Between the bought swivel drive and the tower's floor we need a seat that is flat and centred.

The drive's turning ring has a face from 224.5 to 325 mm diameter, with sixteen M16 threads on a 270 circle. The 224.5 bore is meant for centring. The drive's worm housing stands 1 mm higher than this face and reaches far out under the floor, so the floor must stay at least 10 mm above the face.

The floor is a 15 mm plate, 700 across, with a 140 bore for hoses. A whole welded tower stands on it and will pull it out of flat.

Loads: 14 kN·m of tipping moment, and 9.3 kN·m of torque when the swivel meets its stop. We build 20 a year.

Machining a 700 mm floor to get one flat ring is a waste, so the seat is a ring of its own under it. It is cut from 15 mm S355, 320 outside and 150 inside. The bore is 10 larger than the floor's, which leaves a ledge for a weld inside as well as at the rim.

When every seam of the tower is cold, the outer part is milled from 15 to 12 mm. That makes the seat true whatever the welding did, and holds the floor 11 mm above the worm housing. The metal left in the middle is the pilot, 224.4 across and 3 high, with 0.1 mm of play in the drive's bore.

Sixteen 17.5 mm holes match the ring. The tipping moment pulls each screw with 4 × 14,000 / (16 × 0.27) = 13 kN, and the stop's torque puts 4.3 kN across it.

CAD program (OpenSCAD, mm):

```openscad
// Swivel spacer. Welded under the floor, at its rim and in its bore; its pilot enters the drive's turning ring.
//
// Drawn upside down: z = 0 lies against the floor's underside, and z points down to the drive.

$fn = 180;

PLATE = 12;
DECK_T = 15;
PILOT_PLAY = 0.1;
CLEAR_M16 = 17.5;
SLEW_OUTER_PCD = 270;
SLEW_WHEEL_BORE = 224.5;  // of the drive's turning ring, which takes this seat's pilot
SEAT_D = 320;
SEAT_BORE = 150;
SEAT_PILOT = SLEW_WHEEL_BORE - PILOT_PLAY;

module circle_of(d, count, start = 0) {
    for (k = [0 : count - 1])
        rotate(start + k * 360 / count)
            translate([d / 2, 0])
                children();
}

module ring(outer, bore) {
    difference() {
        circle(d = outer);
        circle(d = bore);
    }
}

module spacer() {
    linear_extrude(PLATE)
        difference() {
            ring(SEAT_D, SEAT_BORE);
            circle_of(SLEW_OUTER_PCD, 16)
                circle(d = CLEAR_M16, $fn = 48);
        }
    linear_extrude(DECK_T)
        ring(SEAT_PILOT, SEAT_BORE);
}

spacer();
```
